A 12-pole M12 panel plug with a 10 mm rear thread has to be held over a 15 mm wiring bay in the side of an aluminium base, and the bay kept tight to IP67. The base's flat side is 95.6 mm long and 21.5 mm high, including a 0.3 mm chamfer along its top and bottom; measured from its centre, the bay lies at x = 21.5 mm with a 1.5 mm rubber gasket of 18.5 mm outside diameter in a 1.2 mm deep recess, and M2.5 threads lie at x = −39.5, 3 and 39.5, all at mid-height. The yearly need is 600.

A flat plate with four holes is all this takes, so it is cut by laser from 1.5 mm 5052-H32 sheet, tumbled and anodised. At 95 × 21 mm it stays about 0.3 mm inside the ends of the base's side and inside the base's two broad faces. The flat between the chamfers is 20.9 mm high, so the sheet laps each chamfer by 0.05 mm, which does no harm.

The plug's hole is 10.2 mm for its 10 mm thread, and the screw holes are 2.9 mm. The two screws beside the plug stand 18.5 and 18 mm from it, so they load the gasket almost evenly. The sheet bears on metal, which fixes the squeeze at 0.3 mm, or 20%.

The weak point is stiffness. If the gasket pushes back with about 50 N, the sheet bows roughly 0.12 mm over the 36.5 mm between those screws and gives up part of the squeeze. The seal has to be proven in a dip test; thicker sheet is the remedy.

The part in build123d (millimetres):

```python
"""Connector cover."""

from build123d import *

COVER_L = 95
COVER_H = 21
COVER_R = 0.5
COVER_T = 1.5
COVER_SCREWS = (-39.5, 3, 39.5)
PLUG_X = 21.5
PLUG_HOLE = 10.2
M25_CLEAR = 2.9

with BuildPart() as cover:
    with BuildSketch():
        RectangleRounded(COVER_L, COVER_H, COVER_R)
        with Locations(*[(x, 0) for x in COVER_SCREWS]):
            Circle(M25_CLEAR / 2, mode=Mode.SUBTRACT)
        with Locations((PLUG_X, 0)):
            Circle(PLUG_HOLE / 2, mode=Mode.SUBTRACT)
    extrude(amount=COVER_T)

result = cover.part
```
